Each wheel of a toy robot has its own gearbox. Design its main housing; a lid closes it. In mm from the axle: x along the robot, y up, z outward from the robot's middle.

- Axle: 1.5 across, inner end at z = 5.
- Steel gear pins, 1 across: 10 long at (−1.4, 5.5), 6 long at (3.3, 9.2).
- Motor: 6 across, 10 long, at (−4.2, 10.8), front face at z = 6.1.
- Gears: up to 9.4 across, between z = 7 and 12.3; the motor's pinion starts at 6.6.
- Lid: carries the axle's outer end and meets the case at z = 12.6, with 2.7 long pegs at (5.7, 3) and (−1.4, 14), both 1.4 across, and (−6.3, 1.2), 1.15 across. Its blind seats, 1.16 across, keep the gear pins in; they end at z = 13.85 over the long pin and 12.55 over the short one.
- Base plate: a window from x = −5.9 to −0.2 and from z = 0.9 to 12.6, its floor 5.7 to 6.7 below the axle. Two 1.7 screws at x = −10.2, z = −1.5 and 10.5, on bosses 0.6 below the axle.

Stall torque is 6 mN·m; a child's push adds 3 N at the wheel. Hair must stay out. 600,000 a year.

Gear centres decide whether this box runs, so one piece should set as many as it can. The case grips both pins in 0.99 holes, carries the axle's inner end in a 1.6 hole and seats the motor. The lid adds only the axle's outer bearing, and its pegs place it: one peg seat is round and close, the second is a slot that points to it, and the third leaves room round its thin peg for cement.

It is injection moulded in ABS, parted at z = 5.6. The gear room opens outward and the motor's tube inward, each with 1° of draft, so no slides are needed. The gear room follows the gears with about 0.2 of clearance round the large gears and walls of 0.9 to 1.3, which keeps the box small and closed to hair. Raised bosses round the pins carry the gears' ends.

The motor is centred over 2.8 behind its face, and three ribs steady its tail. Its seat is 0.04 wider than the motor and does not grip, so the motor is cemented in. Underneath, a foot stands in the base plate's window. Two tabs with open slots take the screws, the outer one close to the wheel's load. Webs tie tabs, foot and tube together.

The model, in FreeCAD:

```python
"""Gearbox case. Gears, pins and the axle's holes are greased before the lid goes on."""

import math
import FreeCAD as App
import Part
from FreeCAD import Vector


def polar(length, angle):
    return Vector(length * math.cos(math.radians(angle)), length * math.sin(math.radians(angle)), 0)


LEAD_IN = 0.3
CORNER_R, ROOT_R, TIGHT_R = 0.6, 0.5, 0.3  # inside corners: between walls, at the roots of webs, and close under a gear
PAN_Z = 1.8
AXLE_Z = 8.5
AXLE_D = 1.5
AXLE_FROM = 5
MODULE = 0.3
PINION_TEETH, WHEEL_TEETH, OUTPUT_TEETH = 10, 30, 28
STAGE_GAP, LAST_GAP = MODULE * (PINION_TEETH + WHEEL_TEETH) / 2, MODULE * (PINION_TEETH + OUTPUT_TEETH) / 2
MAIN_PIN_WAY, SIDE_PIN_WAY, MOTOR_WAY = 104, 38, 118.5
MAIN_PIN = polar(LAST_GAP, MAIN_PIN_WAY)
SIDE_PIN = MAIN_PIN + polar(STAGE_GAP, SIDE_PIN_WAY)
MOTOR_AT = MAIN_PIN + polar(STAGE_GAP, MOTOR_WAY)
RUN_PLAY = 0.1
SEAT_PLAY = 0.04
CASE_BACK = 5.6
CASE_FLOOR = 6.85
CASE_RIM = 12.6
CASE_DRAFT = 1
FIRST_Z = 7
SECOND_Z = 8.3
THIRD_Z = 9.65
PIN_D = 1
GEAR_PINS = {"main": (MAIN_PIN, 3.7, 10, FIRST_Z, THIRD_Z), "side": (SIDE_PIN, 6.4, 6, SECOND_Z, SECOND_Z)}  # place, foot, length, lowest and highest gear
TUBE_R, WHEEL_ROOM = 4.25, 4.9
GEAR_ROOMS = [(Vector(0, 0, 0), 4.6, 5.7), (MAIN_PIN, WHEEL_ROOM, 6.05), (SIDE_PIN, WHEEL_ROOM, 6.05), (MOTOR_AT, 2.3, 3.6)]  # centre, inner and outer radius
LID_PEGS = {"close": Vector(5.7, 3, 0), "slot": Vector(-1.4, 14, 0), "thin": Vector(-6.3, 1.2, 0)}
LID_PEG_D = 1.4
LID_BOSS_D = 3.2
PEG_FLOAT = 0.25
LID_BOSSES = [(at, LID_BOSS_D + (PEG_FLOAT if kind == "slot" else 0)) for kind, at in LID_PEGS.items()]
MOTOR_D = 6
MOTOR_FACE = 6.1
MOTOR_SEAT = 2.8
TUBE_END = 0.8
FOOT_X, FOOT_Z = (-5.8, -0.3), (1, 12.5)
TAB_X, TAB_EDGES, TAB_T = -10.2, (-12.3, -1.3), 1.45  # a driver's sleeve of 4.5 reaches both screws
TAB_SCREWS = (-1.5, 10.5)  # the outer one, which takes the wheel's load
PIN_PRESS = 0.01


def rise(length, angle):
    return length * math.tan(math.radians(angle))


def rod(start, way, length, d, draft=0):
    """A round of diameter d at its start, which grows by the draft along its way."""
    if draft:
        return Part.makeCone(d / 2, d / 2 + rise(length, draft), length, start, way)
    return Part.makeCylinder(d / 2, length, start, way)


def bore(mouth, way, depth, d):
    """A hole with a lead-in at its mouth."""
    return rod(mouth, way, depth, d).fuse(rod(mouth, way, LEAD_IN, d + 2 * LEAD_IN, -45)).removeSplitter()


def bar(start, way, length, w, h, draft, across):
    """A bar, w across and h high at its start, which grows by the draft along its way."""
    grow = rise(length, draft)
    wedge = Part.makeWedge(-w / 2, 0, -h / 2, -h / 2 - grow, -w / 2 - grow,
                           w / 2, length, h / 2, h / 2 + grow, w / 2 + grow)
    wedge.Placement = App.Placement(start, App.Rotation(across, way, across.cross(way)))
    return wedge


def oblong(a, b, d, way):
    """A slot of width d with its ends' centres at a and b, extruded along way."""
    tip = (b - a).normalize() * (d / 2)
    side = (b - a).cross(way).normalize() * (d / 2)
    outline = [Part.LineSegment(a + side, b + side), Part.Arc(b + side, b + tip, b - side),
               Part.LineSegment(b - side, a - side), Part.Arc(a - side, a - tip, a + side)]
    return Part.Face(Part.Wire([s.toShape() for s in outline])).extrude(way)


def on_skin(point, shape):
    return Part.Vertex(point).distToShape(shape.Shells[0])[0] < 1e-4


up, down, across = Vector(0, 0, 1), Vector(0, 0, -1), Vector(1, 0, 0)
deep, foot_x, foot_w, foot_y = CASE_RIM - CASE_BACK, sum(FOOT_X) / 2, FOOT_X[1] - FOOT_X[0], PAN_Z + 0.85 - AXLE_Z

rooms = [rod(Vector(at.x, at.y, CASE_BACK), up, deep, 2 * outer, -CASE_DRAFT) for at, _, outer in GEAR_ROOMS]
case = rooms[0].fuse(rooms[1:]).removeSplitter()
case = case.fuse([rod(Vector(at.x, at.y, CASE_BACK), up, deep, d + 0.25, -CASE_DRAFT) for at, d in LID_BOSSES]).removeSplitter()
# the foot that stands in the base plate's window
for part in (
    bar(Vector(foot_x, foot_y, CASE_BACK), up, FOOT_Z[1] - CASE_BACK, foot_w, 1.5, -CASE_DRAFT, across),
    bar(Vector(foot_x, foot_y, CASE_BACK), down, CASE_BACK - FOOT_Z[0], foot_w, 1.5, -CASE_DRAFT, across),
    bar(Vector(foot_x, foot_y / 2, CASE_BACK), up, CASE_FLOOR - CASE_BACK, foot_w, -foot_y, 0, across),
):
    case = case.fuse(part).removeSplitter()
# motor tube, bosses of axle and main pin, screw tabs and the webs between them
for part in (
    rod(Vector(MOTOR_AT.x, MOTOR_AT.y, CASE_BACK), down, CASE_BACK - TUBE_END, 2 * TUBE_R, -CASE_DRAFT),
    rod(Vector(MOTOR_AT.x, MOTOR_AT.y, CASE_BACK), up, CASE_FLOOR - CASE_BACK + 0.3, 2 * TUBE_R, -CASE_DRAFT),
    rod(Vector(0, 0, CASE_BACK), down, CASE_BACK - AXLE_FROM, 3.4),
    rod(Vector(MAIN_PIN.x, MAIN_PIN.y, CASE_BACK), down, CASE_BACK - GEAR_PINS["main"][1] + 0.7, 4, -CASE_DRAFT),
):
    case = case.fuse(part).removeSplitter()
for z, way in zip(TAB_SCREWS, (down, up)):
    tab = bar(Vector(sum(TAB_EDGES) / 2, 0, CASE_BACK), way, abs(z - CASE_BACK) + 1.8, TAB_EDGES[1] - TAB_EDGES[0], TAB_T, -CASE_DRAFT, across)
    case = case.fuse(tab).removeSplitter()
webs = [bar(Vector(MOTOR_AT.x, MOTOR_AT.y / 2, CASE_BACK), down, CASE_BACK - TAB_SCREWS[0] + 0.5, 1.3, MOTOR_AT.y, -CASE_DRAFT, across),
        bar(Vector(MOTOR_AT.x, foot_y / 2, CASE_BACK), down, CASE_BACK - FOOT_Z[0] - 0.5, 1.3, -foot_y, -CASE_DRAFT, across)]
webless = case
case = webless.fuse(webs).removeSplitter()
# the corners in which webs, tab and foot meet each other and the back
corners = []
for edge in case.Edges:
    if not isinstance(edge.Curve, Part.Line):
        continue
    mid = edge.CenterOfMass
    root = (abs(mid.z - CASE_BACK) < 0.01
            and MOTOR_AT.x - 0.7 < mid.x < FOOT_X[1] - 1
            and foot_y < mid.y < MOTOR_AT.y)
    if root or (any(on_skin(mid, web) for web in webs) and on_skin(mid, webless)):
        corners.append(edge)
case = case.makeFillet(ROOT_R, corners)
for z, end in ((TAB_SCREWS[0], TAB_SCREWS[0] - 4), (TAB_SCREWS[1], TAB_SCREWS[1] + 4)):
    case = case.cut(oblong(Vector(TAB_X, -1, z), Vector(TAB_X, -1, end), 1.8, Vector(0, 2, 0)))
case = case.removeSplitter()
# gear room, with a thrust boss round the seat of each pin; the side one is relieved for the first wheel
for at, inner, _ in GEAR_ROOMS:
    room = rod(Vector(at.x, at.y, CASE_FLOOR), up, deep, 2 * inner - 0.1, CASE_DRAFT)
    floor_edge = [e for e in room.Edges if abs(e.CenterOfMass.z - CASE_FLOOR) < 0.01]
    room = room.makeFillet(TIGHT_R if at in (MAIN_PIN, MOTOR_AT) else CORNER_R, floor_edge)
    case = case.cut(room).removeSplitter()
case = case.fuse(rod(Vector(MAIN_PIN.x, MAIN_PIN.y, CASE_FLOOR), up, FIRST_Z - CASE_FLOOR - 0.05, 2.8)).removeSplitter()
side_boss = rod(Vector(SIDE_PIN.x, SIDE_PIN.y, CASE_FLOOR), up, SECOND_Z - CASE_FLOOR - 0.05, 3.4)
side_boss = side_boss.cut(rod(Vector(MAIN_PIN.x, MAIN_PIN.y, CASE_FLOOR), up, 2, 2 * WHEEL_ROOM))
case = case.fuse(side_boss).removeSplitter()
for at, foot, _, low, _ in GEAR_PINS.values():
    case = case.cut(bore(Vector(at.x, at.y, low - 0.05), down, low - 0.05 - foot, PIN_D - PIN_PRESS))
case = case.cut(bore(Vector(0, 0, CASE_FLOOR), down, 3, AXLE_D + RUN_PLAY)).removeSplitter()
# seats of the lid's pegs; the slot points to the close one
close, slot, thin = LID_PEGS.values()
for at in (close, thin):
    case = case.cut(rod(Vector(at.x, at.y, CASE_RIM), down, 3, LID_PEG_D + SEAT_PLAY))
reach = (close - slot).normalize() * (PEG_FLOAT / 2)
slot_at = Vector(slot.x, slot.y, CASE_RIM)
case = case.cut(oblong(slot_at - reach, slot_at + reach, LID_PEG_D + SEAT_PLAY, Vector(0, 0, -3))).removeSplitter()
# the motor's seat, with a lead-in behind it
for part in (
    rod(Vector(MOTOR_AT.x, MOTOR_AT.y, MOTOR_FACE - 1), up, 2, 4.4),
    rod(Vector(MOTOR_AT.x, MOTOR_AT.y, MOTOR_FACE), down, MOTOR_SEAT, MOTOR_D + SEAT_PLAY),
    rod(Vector(MOTOR_AT.x, MOTOR_AT.y, MOTOR_FACE - MOTOR_SEAT), down, 0.3, MOTOR_D + SEAT_PLAY, 25),
    rod(Vector(MOTOR_AT.x, MOTOR_AT.y, MOTOR_FACE - MOTOR_SEAT - 0.3), down, 7, MOTOR_D + SEAT_PLAY + 2 * rise(0.3, 25), CASE_DRAFT),
):
    case = case.cut(part).removeSplitter()
# three ribs steady its tail
for way in [polar(1, 90 + 120 * k) for k in range(3)]:
    at = MOTOR_AT + way * ((MOTOR_D + SEAT_PLAY) / 2 + 0.3)
    rib = bar(Vector(at.x, at.y, MOTOR_FACE - MOTOR_SEAT), down, MOTOR_FACE - MOTOR_SEAT - TUBE_END - 0.6, 0.6, 0.9, 0, way)
    case = case.fuse(rib).removeSplitter()

result = case
Part.show(result)
```
